A gantry column is propped by a brace that slopes at 60° to the floor. The brace's foot wants to slide outward, and your part holds it to the column.

Measure from the column's face, at the level of the foot plates' top. The brace is a 200 mm square tube with 16 mm outer corners. Its inner face starts 352 mm out at that level and leans toward the column. The column's face is vertical and 200 mm wide over its 20 mm outer corners. The column's wall is 6 mm, the brace's 5 mm. Both joints are welded, and the whole column is then stress-relieved at 600 °C.

When a falling load is caught, the pull along the part reaches about 41 kN. We build 40 a year; they're painted and live indoors.

A 200 mm square S235 tube with a 5 mm wall lies on the level of the feet and runs straight from column to brace. Its section is about 3,800 mm², so 41 kN gives only 11 MPa. Strength doesn't set the size; the fit does. At the brace's own width, the side walls line up, so the pull can pass from wall to wall, not into the middle of a thin face.

But the side walls stand over rounded corners: ends cut flat would leave them 7 to 20 mm short of the column and 5 to 18 mm short of the brace. So the side walls are cut 6.5 mm longer at the column and 5 mm longer at the brace, tapering out at 45° round the tube's own corners. Their inner edges meet the neighbours, and weld fills the groove outside; along the tapers it bridges less than 2 mm.

Between the side walls, one end is square. The other is mitred to the 60° brace, so the tube is 352 mm long underneath and 237 mm on top. A straight saw cut can't leave the side walls longer, so both ends are profile-cut by laser or plasma.

Welding closes both ends. A 16 mm vent in the upper face, 85 mm from the column, lets the air out when the weldment is heated.

CAD program (build123d, mm):

```python
"""Tie. z runs out from the column's face along the tube's middle, 100 mm above the foot plates' top; y points up."""

import math
from collections import namedtuple
from build123d import *

brace_w, brace_r, brace_angle, brace_rise = 200, 16, 60, 1010
brace_wall = 5
brace_run = brace_rise / math.tan(math.radians(brace_angle))
brace_cut = brace_w / math.sin(math.radians(brace_angle))
tie_l = brace_run - brace_cut - brace_w / 2 / math.tan(math.radians(brace_angle))
column_reach, brace_reach = 6.5, 5  # extra length of the side walls, which meet the neighbours at their rounded corners
taper_x = brace_w / 2 - brace_wall - 0.03  # the tapers end a hair inside the side walls
vent_d = 16
lead_in = 0.5
drill_point = 118
UP = (0, 0, 1)
REAR = (0, 1, 0)
UNDER = (Align.CENTER, Align.CENTER, Align.MAX)
Holes = namedtuple("Holes", "spots face d depth thread pitch thread_depth seat reamed blind", defaults=(0, 0, 0, None, False, False))


def plain(d, depth, spots, face=UP):
    return Holes(spots, face, d, depth)


def grid(xs, ys, zs):
    """Every point with these coordinates; a single number stands for itself."""
    xs, ys, zs = ([v] if isinstance(v, (int, float)) else v for v in (xs, ys, zs))
    return [(x, y, z) for x in xs for y in ys for z in zs]


tie_holes = {"vent": plain(vent_d, brace_wall, grid(-68, brace_w / 2, 85), REAR)}


def mouths(holes, sink=0):
    return [Plane(spot, z_dir=holes.face).offset(-sink).location for spot in holes.spots]


def drill(*sets):
    """Cuts sets of holes into the part that is being built."""
    for holes in sets:
        with Locations(*mouths(holes)):
            Cylinder(holes.d / 2, holes.depth, align=UNDER, mode=Mode.SUBTRACT)
            if holes.thread:
                Cylinder(holes.thread / 2, holes.thread_depth, align=UNDER, mode=Mode.SUBTRACT)
            if holes.seat:
                Cylinder(holes.seat[0] / 2, holes.seat[1], align=UNDER, mode=Mode.SUBTRACT)
            if holes.reamed:
                Cone(holes.d / 2, holes.d / 2 + lead_in, lead_in, align=UNDER, mode=Mode.SUBTRACT)
        if holes.blind:
            with Locations(*mouths(holes, holes.depth)):
                Cone(0, holes.d / 2, holes.d / 2 / math.tan(math.radians(drill_point / 2)), align=UNDER, mode=Mode.SUBTRACT)


def tube_section(w, h, r, wall):
    with BuildSketch() as section:
        RectangleRounded(w, h, r)
        RectangleRounded(w - 2 * wall, h - 2 * wall, r - wall, mode=Mode.SUBTRACT)
    return section.sketch


with BuildPart() as tie:
    extrude(Plane.XY.offset(-column_reach) * tube_section(brace_w, brace_w, brace_r, brace_wall), amount=tie_l + brace_w)
    split(bisect_by=Plane(Pos(0, 0, tie_l + brace_reach) * Rot(brace_angle - 90, 0, 0)), keep=Keep.BOTTOM)
    # Top and bottom are cut back to the faces of column and brace, with a 45 degree taper up to each side wall.
    for end, reach in ((Rot(-90, 0, 0), column_reach), (Pos(0, 0, tie_l) * Rot(brace_angle, 0, 0), brace_reach * math.sin(math.radians(brace_angle)))):
        with BuildSketch(Plane(end)):
            Polygon((reach - taper_x, 0), (taper_x - reach, 0), (taper_x + reach, 2 * reach), (-taper_x - reach, 2 * reach), align=None)
        extrude(amount=brace_w, both=True, mode=Mode.SUBTRACT)
    drill(*tie_holes.values())

result = tie.part
```
